This part joins a turning hub to the long rail frame that carries the cutter of a wall-cutting machine.

With the hub's axis as origin, x to the side and z up along the frame's height:
- The hub's front end is 76.2 mm across, with six M6 threads on a 62 mm circle. Its flush bearing, 47 mm outside, must be kept in. The axle inside stands still, and its cap, 31.75 mm across, stands 7.15 mm out of the hub's front end.
- The rail frame is 386 mm high. It offers four M8 threaded posts at x = ±105, z = ±181.
- A small junction box sits behind, with M5 screws at x = -110, z = 120 and 140.
- With the frame turned on end, cutter and rail tilt the joint forward, about z, with up to 300 N m.
- The part is raised by a hand winch and hangs in front of the mast, where weight helps to tip the machine forward, so weight counts.
- It is splashed with slurry.

Plan for 200 a year.

Half of the 300 N m goes to the upper pair of posts and half to the lower, so the plate is twisted with 150 N m on either side of the hub. At 250 mm wide and 6.35 mm thick that makes 3 x 150,000 / (250 x 6.35²) = 45 MPa in shear, and more close to the hub. At the hub's rim the 300 N m bends the plate with about 300,000 / (2π x 38.1) = 1,250 N mm per mm of rim, which makes 6 x 1,250 / 6.35² = 186 MPa. 6061-T6 yields at about 275 MPa, so the plate holds with a factor of about 1.5, and less beside the screw holes. Steel of the same thickness would weigh nearly three times as much.

The height is 380 mm, inside the frame's 386 mm, with 9 mm from the centres of the post holes to the edge. That just takes a standard 16 mm washer. The 44 mm bore laps the 47 mm bearing and holds it in the hub, and leaves 6 mm all round the axle's cap.

The plate is laser-cut. The holes for the M5 and M6 screws are drilled, those of the hub countersunk. Corners have an 8 mm radius, edges are broken, and powder coating keeps the slurry off.

The part in build123d (millimetres):

```python
"""Swivel plate. The origin is on the hub's axis, on the face that lies on the hub; y is the brief's z, and z points forward to the rail frame."""

from build123d import *

CLEAR = {3: 3.4, 4: 4.5, 5: 5.5, 6: 6.6, 8: 9, 10: 11}
DISC_BORE = 44
HUB_PCD = 62
HUB_SCREWS = 6
SWIVEL_W, SWIVEL_H, SWIVEL_T = 250, 380, 6.35
STANDOFFS = [(side * 105, up * 181) for up in (1, -1) for side in (-1, 1)]
JUNCTION_AT = (-97, 130)
JUNCTION_SCREWS = ((-13, -10), (-13, 10))

with BuildPart() as plate:
    with BuildSketch():
        RectangleRounded(SWIVEL_W, SWIVEL_H, 8)
        Circle(DISC_BORE / 2, mode=Mode.SUBTRACT)
        with Locations(*STANDOFFS):
            Circle(CLEAR[8] / 2, mode=Mode.SUBTRACT)
    extrude(amount=SWIVEL_T)
    with Locations((*JUNCTION_AT, SWIVEL_T)), Locations(*JUNCTION_SCREWS):
        Hole(CLEAR[5] / 2)
    with Locations((0, 0, SWIVEL_T)), PolarLocations(HUB_PCD / 2, HUB_SCREWS):
        CounterSinkHole(CLEAR[6] / 2, 1.12 * 6, counter_sink_angle=90)

result = plate.part
```
